Inside a server cabinet, four uprights hold shelves and also keep the frame from swaying front to back. Datum: the line of shelf screws, mid-height, and the inner faces of the depth members.

- Shelf sides stand 13 mm inward of the members' faces. They fix with M5 screws at 44.45 pitch, 23 positions centred on mid-height.
- Members are 40 high, centred 530 above and below. They have M6 cage nuts at 25 pitch along the depth, one of them 43.5 towards the nearer end of the cabinet.
- A mounting rail may come within 57.5 on that same side; the other side is free.
- Tilting the loaded cabinet puts 60 N m into each end, in the plane of the members' faces. A screw slips at an estimated 990 N.
- A shelf puts 74 N on each M5 screw.

Dry, indoors. 4,000 are needed a year.

A single screw at each end would act as a pivot and brace nothing. Each end therefore has a flat ear, 124 mm wide and 38 high, with two screws 100 mm apart. The 60 N m becomes 600 N per screw, against slip at about 990 N.

The narrowest place is the neck between ear and body, 42.5 x 1.52 mm. It has 457 mm³ and reaches 131 MPa, just under the 140 MPa yield I count on for DC01 sheet.

Between the ears the section steps 13 mm inward to a 25 mm wide face for the shelves, closed by a 10 mm lip. The 23 M5 threads are drawn collars, 2.7 mm deep, because the sheet alone gives fewer than two turns.

The body ends 56.5 mm from the screw line, 1 mm short of the rail's nearest place. Punching, folding and painting complete the piece.

The model, in CadQuery:

```python
"""Shelf upright. At each end its web runs on as a flat ear, so that two screws lie 100 apart and the uprights brace the frame along its depth.

The origin is at mid-height on the members' inner faces; the line of shelf screws is at y = -12.5. -x points into the cabinet, -y towards its nearer end."""

import cadquery as cq

MEDIUM = 1.52
COLLAR_H = 1.2
RELIEF = 2
CLEARANCE = {4: 4.5, 5: 5.5, 6: 6.6, 8: 9, 12: 13.5}
OPENING_H = 1100
MEMBER_H = 40
MEMBER_Z = (OPENING_H - MEMBER_H) / 2
STEP, STEPS, FIRST_STEP = 25, 17, 36
STEP_YS = [FIRST_STEP + STEP * i for i in range(STEPS)]
UNIT = 44.45
UNITS = 24
UPRIGHT_L, UPRIGHT_W, UPRIGHT_FACE, UPRIGHT_RISE, UPRIGHT_Y = 1078, 69, 25, 13, 510 / 2
UPRIGHT_LIP, UPRIGHT_EAR, UPRIGHT_SCREW_YS = 10, (55, 38), (STEP_YS[7], STEP_YS[11])
BOTH = (-1, 1)

face, web, body = MEDIUM - UPRIGHT_RISE, MEDIUM - UPRIGHT_FACE, UPRIGHT_L - 2 * (UPRIGHT_EAR[1] + RELIEF)

# The section of a folded strip
part = (
    cq.Workplane("XY")
    .polyline([
        (0, -UPRIGHT_W),
        (0, web),
        (face, web),
        (face, -MEDIUM),
        (UPRIGHT_LIP - UPRIGHT_RISE, -MEDIUM),
        (UPRIGHT_LIP - UPRIGHT_RISE, 0),
        (-UPRIGHT_RISE, 0),
        (-UPRIGHT_RISE, -UPRIGHT_FACE),
        (-MEDIUM, -UPRIGHT_FACE),
        (-MEDIUM, -UPRIGHT_W),
    ])
    .close()
    .extrude(body / 2, both=True)
)
inside = [(-MEDIUM, -UPRIGHT_FACE), (face, web), (face, -MEDIUM)]
outside = [(0, web), (-UPRIGHT_RISE, -UPRIGHT_FACE), (-UPRIGHT_RISE, 0)]
for corners, radius in ((inside, MEDIUM), (outside, 2 * MEDIUM)):
    for x, y in corners:
        part = part.edges("|Z").edges(cq.NearestToPointSelector((x, y, 0))).fillet(radius)

# The web and its ears
flat = (
    cq.Workplane("XY", origin=(-MEDIUM, -UPRIGHT_W, 0))
    .box(MEDIUM, UPRIGHT_W - UPRIGHT_FACE - MEDIUM, UPRIGHT_L, centered=(False, False, True))
)
ears = (
    cq.Workplane("XY", origin=(-MEDIUM, -UPRIGHT_W, 0))
    .pushPoints([(0, 0, s * (UPRIGHT_L - UPRIGHT_EAR[1]) / 2) for s in BOTH])
    .box(MEDIUM, UPRIGHT_W + UPRIGHT_EAR[0], UPRIGHT_EAR[1], centered=(False, False, True))
)
screws = (
    cq.Workplane("YZ")
    .pushPoints([(UPRIGHT_Y - y, s * MEMBER_Z) for y in UPRIGHT_SCREW_YS for s in BOTH])
    .circle(CLEARANCE[6] / 2)
    .extrude(-MEDIUM)
)
part = part.union(flat.union(ears).cut(screws))

# Drawn and tapped collars, for shelves
collars = (
    cq.Workplane("YZ", origin=(-UPRIGHT_RISE, -UPRIGHT_FACE / 2, 0))
    .rarray(1, UNIT, 1, UNITS - 1)
    .circle((5 + MEDIUM) / 2)
    .extrude(MEDIUM + COLLAR_H)
)
bores = (
    cq.Workplane("YZ", origin=(-UPRIGHT_RISE, -UPRIGHT_FACE / 2, 0))
    .rarray(1, UNIT, 1, UNITS - 1)
    .circle(5 / 2)
    .extrude(MEDIUM + COLLAR_H)
)

result = part.union(collars).cut(bores)
```
